- Output of a hollow joint drive: it takes the torque from a strain wave gear to a robot link. 100 N m rated, 180 peak, plus the tilting load of a whole arm.
- Datum: the link's mating face, z = 0, positive into the drive.
- Link: 47 mm bore; M3 clearance holes and one 3 mm dowel hole on a 57 mm circle in 22.5° steps. The dowel is at 180°, and 0° stays free for cables.
- Crossed roller bearing 45 × 70 × 10, front face at z 5.5. A clamp disc holds its inner ring from behind.
- Gear: eight M6 screws on a 30 mm circle, reaching to z 7.5.
- Fixed bore of 65.4 mm round the front, from z 1 to 5. Grease must stay behind it.
- Cable tube, 20 mm outside and 13 mm inside, ending at z 5. In front of it sits a cable guide of 26 mm, from z −2 to 4.
- 40 a year.

Everything here is concentric, so I turn it from 7075 bar and drill the circles afterwards. 7075 suits the short M3 threads, which have only 5 mm of flange.

The peak of 180 N m at 28.5 mm radius is 6,300 N, or 450 N for each of fourteen M3 screws; a pressed dowel fixes the angle. On the gear's side the eight M6 screws share 12,000 N, 1,500 N each. Both joints hold by friction, so the screws must be of class 12.9: at a friction of 0.15 an M3 tightened to 3.5 kN holds 525 N, and an M6 at 14 kN 2,100 N. An M3 of class 8.8 would hold only some 330 N.

The 65 mm flange carries a groove for a 1.5 mm O-ring. Between groove floor and bore 1.35 mm remain, so the ring is squeezed by a tenth. The M3 threads run through and need threadlocker against grease.

The bearing's journal is 9.85 mm long, 0.15 less than the ring, so that the clamp disc always presses on the ring and not on the flange. A 2 mm pilot centres the link. The bore steps from 26 through 13.4 to 20 mm, and so gives guide and tube a shoulder each.

The M6 threads are 8.5 mm deep, and their core holes 10.5. Core holes 1 mm deeper would end at z 3.85 and break 0.15 mm deep into the guide's seat, which reaches to z 4, so grease could get out there. The thread ends at z 6.85, still beyond the screws, and 0.85 mm of metal closes the seat, or about 0.5 mm with a drill's pointed end.

The part in CadQuery (millimetres):

```python
"""Heavy output flange."""

import math
import cadquery as cq

FLANGE_T = 5
BEARING_Z = 5.5
BEARING_W = 10
PILOT_H = 2
PINCH = 0.15  # the roller bearing's seats are this much shallower than its nominal width, so that the screws clamp rings that are 0.1 under it too
SEAL_Z, SEAL_GROOVE = 2.8, 2.3  # the O-ring is squeezed by a tenth
TUBE_BORE = 13
TUBE_Z = 5
BUSH_D = 26
BUSH_Z = 4
K5 = 0.01

BEARING_BORE = 45  # crossed roller bearing
FLANGE_D = 65
PILOT_D = 47
PLACES = 16  # on the output's screw circle: one is the dowel, one the cable groove
OUT_PCD = FLANGE_D - 8
BOSS_BORE, BOSS_PCD, BOSS_SCREWS, BOSS_SIZE = 20, 30, 8, 6  # flexspline: bore, screw circle, screws, their size
PITCH = 1  # of the M6 thread
CORE = 5
DOWEL = 3

journal, top, groove = BEARING_BORE + K5, BEARING_Z + BEARING_W - PINCH, FLANGE_D - SEAL_GROOVE  # the groove takes an O-ring of 1.5


def disc(d, z, end):
    """A round piece from one height to another."""
    return cq.Workplane("XY", origin=(0, 0, z)).circle(d / 2).extrude(end - z)


# turned outside
flange = (
    disc(FLANGE_D, 0, FLANGE_T).edges("%CIRCLE").chamfer(0.3)
    .union(disc(PILOT_D - 0.03, -PILOT_H, 0).faces("<Z").edges().chamfer(0.5))
    .union(disc(journal + 8, FLANGE_T, BEARING_Z))
    .union(disc(journal, BEARING_Z, top).faces(">Z").edges().chamfer(0.5))
)
seal = (
    cq.Workplane("XY", origin=(0, 0, SEAL_Z - 1))
    .circle(FLANGE_D / 2 + 1).circle(groove / 2).extrude(2)
)
flange = flange.cut(seal)

# stepped bore
flange = (
    flange
    .cut(disc(BUSH_D, -PILOT_H, BUSH_Z))
    .cut(disc(TUBE_BORE + 0.4, BUSH_Z, TUBE_Z))
    .cut(disc(BOSS_BORE, TUBE_Z, top))
)
flange = flange.faces("<Z").edges(cq.selectors.RadiusNthSelector(0)).chamfer(0.3)
flange = flange.faces(">Z").edges(cq.selectors.RadiusNthSelector(0)).chamfer(0.3)

# threadlocker seals these against the grease
angles = [math.radians(k * 360 / PLACES) for k in range(PLACES) if k not in (0, PLACES // 2)]
output_holes = (
    cq.Workplane("XY")
    .pushPoints([(OUT_PCD / 2 * math.cos(a), OUT_PCD / 2 * math.sin(a)) for a in angles])
    .circle(3 / 2).extrude(FLANGE_T)
)
output_dowel = cq.Workplane("XY").center(-OUT_PCD / 2, 0).circle(DOWEL / 2 - K5).extrude(FLANGE_T)
flange = flange.cut(output_holes).cut(output_dowel)

# the core holes end short of the cable guide's seat, to keep the grease in
depth = BOSS_SIZE + 2.5
for d, deep in ((BOSS_SIZE, depth), (CORE, depth + 2 * PITCH)):
    cup_holes = (
        cq.Workplane("XY", origin=(0, 0, top))
        .polarArray(BOSS_PCD / 2, 0, 360, BOSS_SCREWS)
        .circle(d / 2).extrude(-deep)
    )
    flange = flange.cut(cup_holes)

result = flange
```
